This disc holds one end of a kicker's two striking bars and takes the drive from a belt. Take the bars' end faces as the datum: a bearing post stands 8 mm outward from it, and a 2 mm round belt runs in a plane 3 mm outward. The belt's centreline must lie on a 28.5 mm circle, for a ratio of 2.4 to its 12 mm motor pulley. The bars are 10 mm brass, centred 10.5 mm either side of the axis, with M3 threads in their ends, and nothing may stand out past their 31 mm sweep. The shaft's seat is 7.03 mm. At 3,300 rpm each bar pulls outward with 29 N at this end, and kicks add shocks. Five a year.

Turning gives the bore, rim and groove in one setting, so the belt runs true. Aluminium 6061 keeps the disc light and leaves the mass to the brass bars.

The diameter is 31 mm, level with the bars' sweep. At 6 mm thick, the disc has the groove in its middle and runs 2 mm clear of the post. The bore is 7 mm, a 0.03 mm press on the shaft.

The groove has a round bottom, 2.4 mm wide, and its floor is at 26.5 mm diameter, so a 2 mm belt sits on the 28.5 mm circle. Two 3.4 mm holes take M3 screws into the bars. Their countersinks keep the heads flush, since only 2 mm separates the disc from the post. The thinnest place is the 1 mm between each screw hole and the groove's floor, which is the price of putting bars and belt on one small disc.

The model, in build123d:

```python
"""Kicker pulley disc. Its outer face, with the countersinks, lies at z = 0; the bars' end faces meet it at z = -6."""

from build123d import *

CLEAR = {2: 2.4, 2.5: 2.9, 3: 3.4}
EDGE = 0.3  # lead-in chamfers
DISC_BORE = 7
DISC_D = 31
PULLEY_DISC_T = 6
BAR_D = 10
BAR_OUT = (DISC_D - BAR_D) / 2  # the bars sweep level with the discs' rims
SINK_D = 6.72  # head of ISO 10642 M3
BELT_D, GROOVE_W = 2, 2.4
BELT_ON_DISC_D = 28.5
DOWN = (Align.CENTER, Align.CENTER, Align.MAX)


def belt_groove(middle_d, z):
    """Section of a round-bottomed groove for the belt."""
    with BuildSketch(mode=Mode.PRIVATE) as groove:
        with Locations(((middle_d - BELT_D) / 2, z)):
            SlotOverall(4 * GROOVE_W, GROOVE_W, align=(Align.MIN, Align.CENTER))
    return Plane.XZ * groove.sketch


def kicker_disc(thickness):
    with BuildPart(mode=Mode.PRIVATE) as disc:
        Cylinder(DISC_D / 2, thickness, align=DOWN)
        Hole(DISC_BORE / 2)
        chamfer(disc.edges().filter_by(GeomType.CIRCLE), EDGE)
        with PolarLocations(BAR_OUT, 2):
            CounterSinkHole(CLEAR[3] / 2, SINK_D / 2, counter_sink_angle=90)
    return disc.part


with BuildPart() as disc:
    add(kicker_disc(PULLEY_DISC_T))
    revolve(belt_groove(BELT_ON_DISC_D, -PULLEY_DISC_T / 2), Axis.Z, mode=Mode.SUBTRACT)

result = disc.part
```
